- Joins a tie rod to the crank that moves a robot's elbow.
- Datum: the rod's centre plane, across the joint.
- The rod end's ball has a 12 mm bore and is 16 mm wide. It does the swivelling.
- The crank's two cheeks reach from 8 to 16 mm on each side, with reamed 12 mm holes.
- An M4 set screw in one cheek, 12 mm from the datum on the wall's side, keeps the pin from turning.
- Springs lie 22 mm away on one side, the wall of the arm 20 mm away on the other.
- With the crank square to the arm, the pin stands behind the springs and that wall, clear of both. In the robot, a gear case still closes that side, 45 mm from the datum.
- Load: 8 kN across the pin, in both directions.
- It must come out for service with hand tools. Workshop dust, 5 to 45 °C.
- 1,000 a year.

8 kN in double shear is 8,000 / (2 × 113) = 35 MPa, so bending decides. With the ball's force spread over 16 mm and the cheeks' reactions 12 mm out, the moment is 4,000 × 8 = 32 N m and the stress 32,000 / 170 = 189 MPa. Tempered 42CrMo4 takes that reversing load; mild steel would be close to its limit.

The pin is turned from bar and ground to 11.99 mm, a sliding fit that pushes out by hand. It leaves head first, with the crank square to the arm, and must move 27 mm to free the ball and 35 mm to clear the crank. In the robot the gear case leaves it only 26 mm, so it can't be drawn there. As drawn, it misses the need for service: the lower arm would have to come out first, and for that both gear cases must be opened.

The pin must go in the other way round, with its head toward the springs. Both its ends lie 19 mm from the datum and the cheeks are alike, so neither part changes. With the arm leaned forward and the crank square to it, the circlip then comes off with angled pliers in the 26 mm beside the gear case, and the pin is drawn the other way, behind the springs.

Space across the joint is short: 42 mm between springs and wall. As drawn, a flat head 16 mm across and 3 mm thick stops it on the wall's side. A circlip groove, 11.5 mm across, does so on the other. The whole pin is 38 mm long, which leaves 3 mm to the springs and 1 mm to the wall. The groove lies outside the cheek, where the pin carries no bending. Blackening keeps rust off.

The model, in FreeCAD:

```python
"""Crank pin, along z with its head toward the wall; the datum, the rod's centre plane, lies at z = ROD_Y."""

import FreeCAD as App
import Part
from FreeCAD import Vector

LEAD_IN = 0.5

ROD_Y = 37
CLEVIS = (ROD_Y - 17, ROD_Y + 17)
ROD_PIN = 12
ROD_CLIP, CLIP_FACE, CRANK_HEAD_SEAT = (11.5, 3.3, 1.8, 1.7), CLEVIS[0] + 1, CLEVIS[1] - 1
ROD_CLIP_AT = CLIP_FACE - 1.4


def rod_pin(head_seat):
    """Revolves the pin's section about z; each outer corner is chamfered."""
    start, end = ROD_CLIP_AT - 1.6, head_seat + 3
    pin_r, head_r, groove_r = (ROD_PIN - 0.01) / 2, 16 / 2, ROD_CLIP[0] / 2
    outside = [  # (radius, z)
        (0, start),
        (pin_r - LEAD_IN, start),
        (pin_r, start + LEAD_IN),
        (pin_r, ROD_CLIP_AT),
        (groove_r, ROD_CLIP_AT),
        (groove_r, ROD_CLIP_AT + 1.3),
        (pin_r, ROD_CLIP_AT + 1.3),
        (pin_r, head_seat),
        (head_r - LEAD_IN, head_seat),
        (head_r, head_seat + LEAD_IN),
        (head_r, end - LEAD_IN),
        (head_r - LEAD_IN, end),
        (0, end),
    ]
    points = [Vector(r, 0, z) for r, z in outside]
    section = Part.Face(Part.makePolygon(points + points[:1]))
    return section.revolve(Vector(0, 0, 0), Vector(0, 0, 1), 360)


result = rod_pin(CRANK_HEAD_SEAT)
Part.show(result)
```
